To empty a rover's hopper, a vibration motor shakes the floor from below. The floor is 2 mm aluminium sheet, too thin to take the motor directly. This part goes between them.

- Motor: base 50 x 100 mm, four M4 threads at 24 x 76 mm, 36 mm high, 150 N at 100 Hz.
- Floor: flat underneath over 310 x 140 mm, with the motor in the middle; rivet heads and the chassis's flanges lie beyond. It can be drilled; soil slides over its upper side.
- From the floor's underside down to the batteries there are 55 mm.
- The force should reach a good length of the floor, not one spot.
- It must not work loose.
- Eight a year.

What spreads the force is bending stiffness along the floor. A 4 mm strip is (4/2)³ = 8 times as stiff as the same width of floor, and takes only 4 of the 19 mm left above the batteries. It is 300 mm long, three times the motor's length, and 40 mm wide.

Six 4 mm rivets hold it, at 62, 100 and 138 mm either side of the middle. The first pair lies 12 mm beyond the motor's base, so their heads stay clear of it. Rivets have no thread to unscrew under vibration. The motor's four M4 screws pass through floor and rail together, so they clamp the stack where the force enters. These do have threads, so they go in with threadlocker.

The strip is 5052-H32 like other sheet work, cut by laser with its holes. The ends are round, so no corner digs into the thin floor as it flexes.

CAD program (FreeCAD, mm):

```python
"""Vibrator rail. Spreads a vibrator's force along the floor."""

import FreeCAD as App
import Part
from FreeCAD import Vector

CLEAR = {3: 3.4, 4: 4.5, 5: 5.5, 6: 6.6, 8: 9}
RIVET_HOLE = 4.2
VIBRATOR_SCREWS = (24, 76)
RAIL = (40, 300, 4)
RAIL_RIVETS = (62, 100, 138)
DOWN = Vector(0, 0, -1)
SIDES = (-1, 1)


def drill(shape, places, d, depth):
    return shape.cut([Part.makeCylinder(d / 2, depth, place, DOWN) for place in places])


def grid(size, z=0):
    return [Vector(x, y, z) for x in (-size[0] / 2, size[0] / 2) for y in (-size[1] / 2, size[1] / 2)]


def rail_rivets(z):
    return [Vector(0, side * y, z) for side in SIDES for y in RAIL_RIVETS]


def slot(length, width):
    r = width / 2
    y = length / 2 - r
    return Part.Face(Part.Wire([
        Part.LineSegment(Vector(r, -y, 0), Vector(r, y, 0)).toShape(),
        Part.Arc(Vector(r, y, 0), Vector(0, y + r, 0), Vector(-r, y, 0)).toShape(),
        Part.LineSegment(Vector(-r, y, 0), Vector(-r, -y, 0)).toShape(),
        Part.Arc(Vector(-r, -y, 0), Vector(0, -y - r, 0), Vector(r, -y, 0)).toShape(),
    ]))


part = slot(RAIL[1], RAIL[0]).extrude(Vector(0, 0, RAIL[2]))
part = drill(part, rail_rivets(RAIL[2]), RIVET_HOLE, RAIL[2])
part = drill(part, grid(VIBRATOR_SCREWS, RAIL[2]), CLEAR[4], RAIL[2])

result = part
Part.show(result)
```
